Between a toy's motor and its axle we need a middle gear that turns freely on a fixed steel pin of 0.8 mm, at 2,250 rpm both ways. It runs between two plastic faces; take the first as zero, the second is at 5.95 mm.

The motor's nylon pinion is 6.75 mm away: nine teeth, module 0.3, 20 degrees, shift +0.4, up to 2.1 mm. The nylon output gear is 8.1 mm away: 45 teeth of the same module, shift -0.4, from 2.55 to 5.55 mm. Overall the train must reduce 20:1. When a cat stops the running toy, the output teeth push back with 5.9 N. It is greased once for life. Volume is 200,000 a year.

The centres give 36 teeth toward the motor and nine toward the output: 4 x 5 = 20. I mould both rings in one piece of acetal, which slides well on the steel pin and on both nylon neighbours.

The nine teeth are the weak place. A shift of +0.4 thickens their roots, and over the 3 mm that mesh, 5.9 N makes about 22 MPa with a form factor of 0.3. The bore is 0.88 mm, a running fit, and leaves 0.64 mm of wall under those roots.

The large ring is 1.85 mm wide, with a shift of -0.4 and teeth thinned by 0.06 mm for backlash. It stops at 2.1 mm, short of the output gear. The small ring runs on to 5.8 mm, so it covers the output teeth wherever the gear floats. A low hub of 3 mm diameter meets the first face, so the teeth don't rub there. Total end play is 0.225 mm.

The model, in FreeCAD:

```python
"""Compound gear. Z runs along the pin; the first face, the brief's zero, is at Z = 5.3 here, and the second at 11.25."""

from math import acos, cos, degrees, pi, radians, sin, tan
import FreeCAD as App
import Part
from FreeCAD import Vector

MODULE = 0.3
PINION_Z = 9
COMPOUND_Z = 36
SHIFT = 0.4
BACKLASH = 0.06
PINION_ADDENDUM, WHEEL_ADDENDUM, DEDENDUM, ROOT_ROUND = 0.9, 1, 1.3, 0.1  # the first three in modules
PLATE_TOP, WELL_TOP, END_FLOAT = 5.3, 11.25, 0.15
WHEEL_1 = (5.55, 7.4)
PIN_R = 0.4
PLAY = 0.04


def polar(r, angle):
    return Vector(r * cos(radians(angle)), r * sin(radians(angle)), 0)


def turned(points):
    """A polygon in the XZ plane, revolved."""
    corners = [Vector(x, 0, z) for x, z in points]
    profile = Part.Face(Part.makePolygon(corners + corners[:1]))
    return profile.revolve(Vector(0, 0, 0), Vector(0, 0, 1), 360)


def teeth(count):
    """Involute outline, 20 degrees, with a tooth on +X. Pinions are shifted out; wheels are shifted in and give the backlash."""
    shift, play, addendum = (SHIFT, 0, PINION_ADDENDUM) if count == PINION_Z else (-SHIFT, BACKLASH, WHEEL_ADDENDUM)
    pitch, pressure = MODULE * count / 2, radians(20)
    base, tip, root = pitch * cos(pressure), pitch + MODULE * (addendum + shift), pitch - MODULE * (DEDENDUM - shift)

    def half_angle(r):
        roll = acos(min(base / r, 1))
        return degrees((MODULE * (pi / 2 + 2 * shift * tan(pressure)) - play) / (2 * pitch) + tan(pressure) - pressure - tan(roll) + roll)

    step, foot = 360 / count, root + ROOT_ROUND
    flank = foot, (max(base, foot) + tip) / 2, tip
    edges = []
    for at in (k * step for k in range(count)):
        rise = [polar(r, at - half_angle(r)) for r in flank]
        fall = [polar(r, at + half_angle(r)) for r in reversed(flank)]
        edges += [
            Part.Arc(*rise).toShape(),
            Part.LineSegment(rise[-1], fall[0]).toShape(),
            Part.Arc(*fall).toShape(),
            Part.Arc(fall[-1], polar(root, at + step / 2), polar(foot, at + step - half_angle(foot))).toShape(),
        ]
    return Part.Face(Part.Wire(edges))


def gear_face(count, start, end):
    return teeth(count).translated(Vector(0, 0, start)).extrude(Vector(0, 0, end - start))


def bore(r, start, end, lead=0.15):
    """A hole with a lead-in at its start."""
    return turned([(0, start), (r + lead, start), (r, start + lead), (r, end), (0, end)])


def make_compound_gear():
    start, end = PLATE_TOP + END_FLOAT / 2, WELL_TOP - END_FLOAT
    wheel = gear_face(COMPOUND_Z, *WHEEL_1)
    pinion = gear_face(PINION_Z, WHEEL_1[1], end)
    hub = Part.makeCylinder(1.5, WHEEL_1[0] - start, Vector(0, 0, start))
    gear = wheel.multiFuse([pinion, hub]).removeSplitter()
    return gear.cut(bore(PIN_R + PLAY, start, end))


result = make_compound_gear()
Part.show(result)
```
